- A ring that passes torque from a slit collet into a drone's propeller and, as it is pressed down, closes the collet.
- Datum: the collet's lower end, z = 0.
- Collet: a taper of 10 degrees a side, 6.2 in diameter at z = 0 and 5.0 at z = 3.4, then a 5.0 stud.
- Propeller hub: glass-filled nylon, with a recess of 9.4 diameter and 2 deep from below. The recess's floor is at z = 3.5 and has a 5.1 hole.
- The motor's turning cover ends 3 mm below the datum.
- A cap above the hub presses everything down with about 500 N.
- Torque 0.11 N m, pulsing. The propeller is changed often.
- Two thousand aircraft a year with six each: 12,000.

The cone has two working faces. Inside, a 10 degree bore matches the collet, so the 500 N wedges the jaws shut. The taper ends in a short 5.1 hole at the top, like the hub's.

On top, friction on nylon alone would fade as the plastic creeps, so I cut 20 radial teeth. Their crests are only 0.1 wide and 1.65 long: 500 / (20 x 0.1 x 1.65) = 150 MPa, enough to press them into the nylon. The right-angled grooves deepen outward, from 0.35 mm at the bore to about 0.6 near the rim, which keeps every crest equally narrow.

The outside is 9.0, so the ring drops into the recess with 0.2 mm all round. It is 3 tall and starts at z = 0.5, well clear of the motor. It is turned and taper bored in 6061, then faced and serrated on that taper, so the teeth run true to it.

CAD program (build123d, mm):

```python
"""Drive cone. Its taper closes the collet, and its serrated face bites into the propeller's hub.

Here z counts from the motor's mounting face: the collet's lower end, the brief's datum, is at z = 21.
"""

import math
from build123d import *

LEAD_IN = 0.3
HUB_BORE = 5.1
COLLET_Z = (21, 33.5)
COLLET_D = 6.2
COLLET_ANGLE = 10
CONE_D = 9
CONE_Z = (21.5, 24.5)
SERRATIONS, SERRATION_LAND = 20, 0.1  # right-angled teeth, nearly sharp


def half_section(*corners):
    """The (radius, z) outline of a round piece, ready to revolve."""
    with BuildSketch(Plane.XZ, mode=Mode.PRIVATE) as section:
        Polygon(*corners, align=None)
    return section.sketch


def collet_radius(z):
    """On the taper that the drive cone closes."""
    return COLLET_D / 2 - (z - COLLET_Z[0]) * math.tan(math.radians(COLLET_ANGLE))


def collet_height(radius):
    return COLLET_Z[0] + (COLLET_D / 2 - radius) / math.tan(math.radians(COLLET_ANGLE))


def serration_depth(radius):
    """The grooves deepen outward, so that each tooth keeps its narrow crest."""
    return radius * math.tan(math.pi / SERRATIONS) - SERRATION_LAND / 2


SERRATION_R = (HUB_BORE / 2 - 0.6, CONE_D / 2 + 0.5)  # where each groove begins and ends, clear of the face

(low, high), r, bore = CONE_Z, CONE_D / 2, HUB_BORE / 2
with BuildPart() as groove:
    for x in SERRATION_R:
        with BuildSketch(Plane.YZ.offset(x)), Locations((0, high - serration_depth(x))):
            Polygon((0, 0), (1, 1), (-1, 1), align=None)
    loft()
with BuildPart() as cone:
    revolve(half_section((collet_radius(low), low), (r - 0.8, low), (r, low + 0.8), (r, high - LEAD_IN), (r - LEAD_IN, high),
                         (bore, high), (bore, collet_height(bore))), Axis.Z)
    with PolarLocations(0, SERRATIONS):
        add(groove.part, mode=Mode.SUBTRACT)

result = cone.part
```
